Design the plate on which the dredge's control cabinet stands. Measure from the middle of the cabinet's door face, with y running to the back.

- Cabinet: its floor is 1,200 mm wide and runs from y = 21 to 285. Four M8 bolts come up from below at x = ±500, y = 75 and 225.
- Cable glands: they hang from the floor along y = 120, between x = -310 and 316. The largest is 46 mm across its corners, and a spanner must reach them. An M6 earth stud hangs among them at x = -140.
- Doors: they hang in front of the cabinet's floor, and their lower edges swing 2 mm above the shelf.
- Supports, welded below: 40 mm tubes at x = ±590 and 80 mm tubes at x = ±400, all from y = -20 to 285. The stand's back rail begins at y = 285.

The load is under 1.2 kN, with the hull rocking. It stands in rain and spray. One per dredge, 20 a year.

The tubes do the spanning, so the shelf is a flat plate, laser-cut from 6 mm S235. It is 1,220 mm wide, which brings its ends level with the outer tubes, and runs from y = -55 to the back rail.

The glands need an opening. One window of 690 × 110 mm serves them all: it leaves about 32 mm in front of and behind the largest for a spanner, and new cables need no new holes. Its ends at x = ±345 stop 15 mm short of the inner tubes. Strips of 120 and 110 mm remain in front and behind.

The window's corners are rounded to 15 mm, since a sharp corner would start a crack as the hull rocks. Four 9 mm holes take the cabinet's bolts, each between two tubes.

Against rain and spray, the stand is hot-dip galvanised once the shelf is welded on. The welds along the tubes are broken by gaps, since moisture shut in between plate and tube could burst them in the zinc bath. Afterwards the front strip is checked for flatness, as the doors pass only 2 mm above it.

CAD program (build123d, mm):

```python
"""Shelf. x and y are from the middle of the cabinet's door face; z = 0 is the shelf's top.
SHELF_FRONT and CAB_Y are measured from the hull's bow."""

from build123d import *

CLEAR = {3: 3.4, 4: 4.5, 5: 5.5, 6: 6.6, 8: 9, 10: 11, 12: 13.5, 16: 17.5}  # ISO 273 medium
SHELF_T, SHELF_FRONT, SHELF_WINDOW = 6, 545, (690, 110)
CAB_W = 1200
CAB_D = 285
CAB_Y = 600
CAB_BOLTS, CAB_MID = (1000, 150), 150
FRAME_W = CAB_W + 20
GLAND_Y = 120
UP = (0, 0, 1)
RIGHT = (1, 0, 0)
UNDER = (Align.CENTER, Align.CENTER, Align.MAX)


def corners(across, along):
    """A rectangular hole pattern; two holes if one pitch is 0."""
    return sorted({(i * across / 2 + 0, j * along / 2 + 0) for i in (-1, 1) for j in (-1, 1)})


def facing(origin, way=UP):
    """The plane at origin that looks along way; on a wall its y points up."""
    across = Vector(UP).cross(Vector(way))
    return Plane(origin, x_dir=across if across.length else RIGHT, z_dir=way)


def outline(points, plane=Plane.XY):
    """A face through corners (u, v) or (u, v, radius)."""
    with BuildSketch(plane) as sketch:
        Polygon(*[p[:2] for p in points], align=None)
        for u, v, radius in (p for p in points if len(p) == 3):
            fillet(sketch.vertices().sort_by_distance((u, v, 0))[0], radius)
    return sketch.sketch


def holes(points, d, plane=Plane.XY, depth=None):
    """Holes square to plane: right through, or to a depth under it."""
    with Locations(plane), Locations(*points):
        if depth:
            Cylinder(d / 2, depth, align=UNDER, mode=Mode.SUBTRACT)
        else:
            Hole(d / 2)


x, front = FRAME_W / 2, SHELF_FRONT - CAB_Y
with BuildPart() as shelf:
    extrude(outline([(-x, front, 15), (x, front, 15), (x, CAB_D), (-x, CAB_D)]), -SHELF_T)
    with BuildSketch(), Locations((0, GLAND_Y)):
        RectangleRounded(*SHELF_WINDOW, 15)
    extrude(amount=-SHELF_T, mode=Mode.SUBTRACT)
    holes(corners(*CAB_BOLTS), CLEAR[8], facing((0, CAB_MID, 0)))

result = shelf.part
```
